Two upright posts, 25 mm in diameter, help carry a camera mast above a dolly's chassis and must be steadied at mid-height. On the right side their centres are at x −50, y 105 and x 63, y 78 from the chassis middle; the left side mirrors this. The support is the top edge of a side wall, 8 thick and centred at y 144, with M5 threads at x −74, 0 and 76. Cover sheets end at x −90 and begin again at x 95. Braking with the mast raised pushes each post sideways with up to about 150 N. The posts are lowered in from above with the mast already on them. Outdoor use; 24 a year, counting both sides.

The load lies in the plane of the part, so a flat plate does the work: 8 mm 6061-T6, laser-cut, with the post holes finished to size, and anodised.

The holes are 25.2 mm. That is 0.1 mm a side, enough for the posts to pass down through and little enough to steady them. At least 6.4 mm of metal remains round each hole. At 150 N on 25 × 8 mm the bearing pressure is under 1 MPa, so stiffness and not strength sets the plate.

The outline is a strip along the wall with a lug out to each post. The strip reaches y 151, 3 mm past the wall, because flush with it only 1.25 mm would remain outside the screw holes. Its ends stay 4 and 5 mm from the covers. All holes go straight through without countersinks, so the same part turned over serves the left side.

The model, in OpenSCAD:

```openscad
// Post brace.

$fn = 96;

CLEAR_5 = 5.5;
WALL_Y = 140;
WALL_T = 8;
WALL_OUT = WALL_Y + WALL_T;
WALL_MID = WALL_Y + WALL_T / 2;
POST_HOLE = 25.2;
POSTS = [[-50, 105], [63, 78]];
BRACE_T = 8;
BRACE_SCREW_X = [-74, 0, 76];  // a brace on each wall holds two posts at mid-height
BRACE = [
    [-86, WALL_OUT + 3, 2], [90, WALL_OUT + 3, 2],
    [83, 59, 16], [43, 59, 16],
    [32, 122, 12], [-24, 122, 8],
    [-31, 86, 15], [-70, 86, 15]
];

function xy(p) = [p[0], p[1]];
function unit(v) = v / norm(v);

// The arc of radius r that rounds corner p between its neighbours a and b.
function rounded(a, p, b, r) =
    let (
        u = unit(a - p),
        v = unit(b - p),
        half = acos(u * v) / 2,
        centre = p + unit(u + v) * r / sin(half),
        start = p + u * r / tan(half) - centre,
        from = atan2(start[1], start[0]),
        sweep = sign(cross(v, u)) * (180 - 2 * half),
        steps = ceil($fn * abs(sweep) / 360)
    )
    [for (i = [0:steps])
        let (angle = from + sweep * i / steps)
        centre + r * [cos(angle), sin(angle)]];

// A profile through corners [x, y, corner radius].
module outline(points) {
    n = len(points);
    polygon([
        for (i = [0:n - 1])
            each rounded(
                xy(points[(i + n - 1) % n]),
                xy(points[i]),
                xy(points[(i + 1) % n]),
                points[i][2]
            )
    ]);
}

// A hole at each place.
module holes(diameter, places) {
    for (p = places)
        translate(p)
            circle(d = diameter);
}

// The right one; the left one is the same, turned over.
module post_brace() {
    linear_extrude(height = BRACE_T, center = true)
        difference() {
            outline(BRACE);
            holes(POST_HOLE, POSTS);
            holes(CLEAR_5, [for (x = BRACE_SCREW_X) [x, WALL_MID]]);
        }
}

post_brace();
```
